Both drives of a battery toy begin with a small brushed motor and a round rubber belt. This is the pulley on the motor's shaft.

Interfaces, measured from the motor's front face:
- Steel shaft, 2.0 mm across, ending at 9 mm.
- Bearing boss, 6.1 mm across, ending at 1.6 mm. It must not be touched.
- Belt plane at 6.3 mm.

Drive:
- Belt cord 1.2 mm thick; the driven pulley is 21 mm across at the cord's middle, 26 mm away.
- Reduction 3.5:1.
- 10,000 rpm at 0.7 mN m. The belt should carry about 2 mN m before it slips.

One of the two motors is fitted first, and a cover with an 8.6 mm hole is then lowered over its pulley. The belts run dry. 200,000 pulleys a year.

The ratio fixes the pulley at 21 / 3.5 = 6 mm at the cord's middle. So small a pulley gives the belt little grip, so the groove is a vee with flanks at 20°. The cord wedges between them, which multiplies friction by about 1 / sin 20° = 2.9. The groove's floor lies 0.4 mm below the cord, so the cord never bottoms.

The rim is 8 mm across and passes the 8.6 mm hole. A hub 4.8 mm across points toward the motor and ends 0.5 mm short of its boss. Rim and hub together grip 5.4 mm of shaft, in a 1.94 mm bore that is pressed on. Both mouths of the bore are chamfered, 0.3 mm deep, to start the press.

I mould it in acetal, which is tough enough to keep a press fit. Two side jaws form the groove, because a mould that only opens along the shaft couldn't release it.

The model, in CadQuery:

```python
"""Motor pulley. z = 0 is the belt plane, 6.3 mm from the motor's front face; +z points toward the motor."""

import math
import cadquery as cq

DRAFT = 0.6  # degrees, on the hub; the bore is straight
PRESS_BORE = 1.94
BELT_D = 1.2
SMALL_PULLEY_D = 6.0
PULLEY_T = 3.6
GROOVE_ANGLE = 20
GROOVE_RELIEF = 0.4
GROOVE_FLOOR_W = 0.5
LEAD_IN = 0.3  # chamfer at the mouths of the bore


def tan(angle):
    return math.tan(math.radians(angle))


pitch_d = SMALL_PULLEY_D
hub_d = 4.8
hub_l = 2.4

floor, rim, foot = (pitch_d - BELT_D) / 2 - GROOVE_RELIEF, pitch_d / 2 + 1, GROOVE_FLOOR_W / 2
lip = foot + (rim - floor) * tan(GROOVE_ANGLE)
hub_top = PULLEY_T / 2 + hub_l

result = (
    cq.Workplane("XZ")
    .polyline([
        (0, -PULLEY_T / 2),
        (rim, -PULLEY_T / 2),
        (rim, -lip),
        (floor, -foot),
        (floor, foot),
        (rim, lip),
        (rim, PULLEY_T / 2),
        (hub_d / 2, PULLEY_T / 2),
        (hub_d / 2 - hub_l * tan(DRAFT), hub_top),
        (0, hub_top),
    ])
    .close()
    .revolve(360, (0, 0), (0, 1))
    .faces(">Z")
    .workplane()
    .hole(PRESS_BORE)
    .edges("%CIRCLE")
    .edges(cq.selectors.RadiusNthSelector(0))
    .chamfer(LEAD_IN)
)
```
